Where a strap track turns downward, a curved core 20 mm thick guides 16 x 0.5 mm steel strap along its underside. The strap needs a side wall on each face of the core, or its end wanders off the curve.

Sizes run forward and down from the core's upper rear corner:

- The core's top edge is 48 mm long, then slopes to 56 forward, 9 down.
- The curve starts at 31 down, bends with a 70 mm radius from 5 forward, and ends at 54.5 forward, 51.5 down, after 45 degrees.
- M5 holes go through the core at 25 forward, 21 down, and at 46 forward, 31 down.
- A moving lance passes at 60 forward. A coil can come up to 57 down.
- A further piece of track adjoins the rear edge.

The side load is only the push of the strap's end. Both walls may be alike. Make 40 a year, for a dusty hall.

Flat plates screwed to the core's faces are enough, since the strap's end only brushes them. They stand 20 mm apart and give the strap 4 mm of side play. I cut them from 2.5 mm mild steel and zinc-plate them, because strap would rub paint away. With no bend or countersink, one shape fits either face.

The upper outline follows the core. The lower edge must cover the strap but stay off the coil, so it ends at 55 mm down, 2 mm above the coil's highest position. Near the rear the wall reaches about 14 mm below the curve. At the curve's end there is room for only about 2 mm, still several times the strap's thickness. The front edge at 56 mm leaves the lance 4 mm.

The lower corners are rounded to 5 mm, and two 5.5 mm holes take the M5 screws.

CAD program (CadQuery, mm):

```python
"""Front corner cheek."""

import cadquery as cq

CLEARANCE = {3: 3.4, 4: 4.5, 5: 5.5, 6: 6.6, 8: 9, 10: 11, 12: 13.5, 16: 17.5}
CHEEK_T = 2.5
CORNER_TOP = 48
FRONT_CORNER_L = 56
FRONT_SHOULDER = 9
FRONT_CHEEK_H = 55
FRONT_CHEEK_SCREWS = [(25, -21), (46, -31)]

cheek = (
    cq.Workplane("XY")
    .polyline([
        (0, 0),
        (CORNER_TOP, 0),
        (FRONT_CORNER_L, -FRONT_SHOULDER),
        (FRONT_CORNER_L, -FRONT_CHEEK_H),
        (15, -FRONT_CHEEK_H),
        (0, -45),
    ])
    .close()
    .extrude(CHEEK_T)
    # round the three lower corners
    .edges("|Z")
    .filter(lambda e: e.Center().y < -FRONT_CHEEK_H / 2)
    .fillet(5)
    .faces(">Z")
    .workplane(origin=(0, 0, CHEEK_T))
    .pushPoints(FRONT_CHEEK_SCREWS)
    .hole(CLEARANCE[5])
)

result = cheek
```
